We need the former that carries the windings of a 10 kV/100 V voltage transformer. It goes round one leg of a steel core. The core comes in two halves, cut across the middle of that leg; after winding they are pushed in from your part's two ends and banded together into a closed ring. That leg is 32 x 45 mm in section, and the core's window is 110 mm long. Take the leg's centre line as datum: the opposite leg's face is 78 mm away.

The innermost winding is 92 mm long and is wound straight onto your part. All layers together build up 34 mm, and must stay at least 10 mm from the opposite leg. Afterwards everything is cast in epoxy under vacuum, and the resin needs 2 mm or more between the leg's corners and the former. The former surrounds the core's flux, so it must not act as a shorted turn. It bears the winding tension before the resin sets. Quantity: 400 a year.

The former closes a ring round the flux, so it has to be an insulator, and it must stay round under the wire's tension. Filament-wound glass-fibre tube does both, because its fibres run round the hoop. It only has to be sawn to length.

The leg's diagonal is √(32² + 45²) = 55.2 mm. A 60 mm bore leaves 2.4 mm for resin at the corners. With a 2 mm wall the outside is 64 mm, so the windings end at a radius of 32 + 34 = 66 mm. That is 12 mm from the opposite leg, where 10 is asked.

The length is 92 mm, the same as the innermost winding, so every turn is supported. In the 110 mm window that leaves 9 mm at each end for resin and leads. The tube has no flanges or holes.

The part in CadQuery (millimetres):

```python
"""VT former."""

import cadquery as cq

bore, outside, length = 60, 64, 92

result = cq.Workplane("XY").circle(outside / 2).circle(bore / 2).extrude(length)
```
